We need a flat cover that closes the top of an air duct in a server's air shroud.

It sits in a recess 65 × 244 mm, 0.65 mm deep, with 3.5 mm corner radii. Measured from the recess's edges, the duct's opening starts 4.5 mm from the left, 3.5 mm from the right, 4.5 mm from the front and 6 mm from the back, so it is 57 × 233.5 mm. A double-sided tape frame, 0.15 mm thick, holds the cover on the ledge that is left. Four posts, level with the ledge, stand along the middle of the opening.

The server's lid passes 1 mm above the recess's rim, and the cover must neither stand above that rim nor bulge into the lid. Take 100 Pa of air pressure from below, service at up to 70 °C, and UL 94 V-0. Quantity: 20,000 a year.

Recess less tape leaves 0.65 − 0.15 = 0.5 mm, so a 0.5 mm film lies flush with the rim. Stiffness allows it: across the 57 mm opening, 100 Pa lifts the film by 0.1 mm if its edges are held rigidly and 0.5 mm if they can turn, both short of the lid. 

The material is black V-0 polycarbonate. A flat piece with no folds or holes needs only a steel-rule die, far cheaper than a mould.

The outline is 64 × 243 mm with 3 mm corners, which leaves 0.5 mm of play all round for placing it by hand. It laps the ledge by 3 mm at the right, 4 mm at the front and left and 5.5 mm at the back, enough for the tape on every side. The outline is symmetrical, so the bare film can't be turned the wrong way; once the tape is on, its widest side goes to the back.

The part in FreeCAD (millimetres):

```python
"""Bay cover, placed as in the shroud: x runs right from the shroud's middle, y back from its front edge.

The recess's left edge is at x = -207.5 and its front edge at y = 20; z = 0 is the cover's underside.
"""

import FreeCAD as App
import Part
from FreeCAD import Vector

COVER_X = (-207, -143)
COVER_Y = (20.5, 263.5)
COVER_R = 3
COVER_T = 0.5

cover = Part.makeBox(
    COVER_X[1] - COVER_X[0],
    COVER_Y[1] - COVER_Y[0],
    COVER_T,
    Vector(COVER_X[0], COVER_Y[0], 0),
)
upright = [e for e in cover.Edges if abs(e.tangentAt(e.FirstParameter).z) > 0.99]
cover = cover.makeFillet(COVER_R, upright)

result = cover
Part.show(result)
```
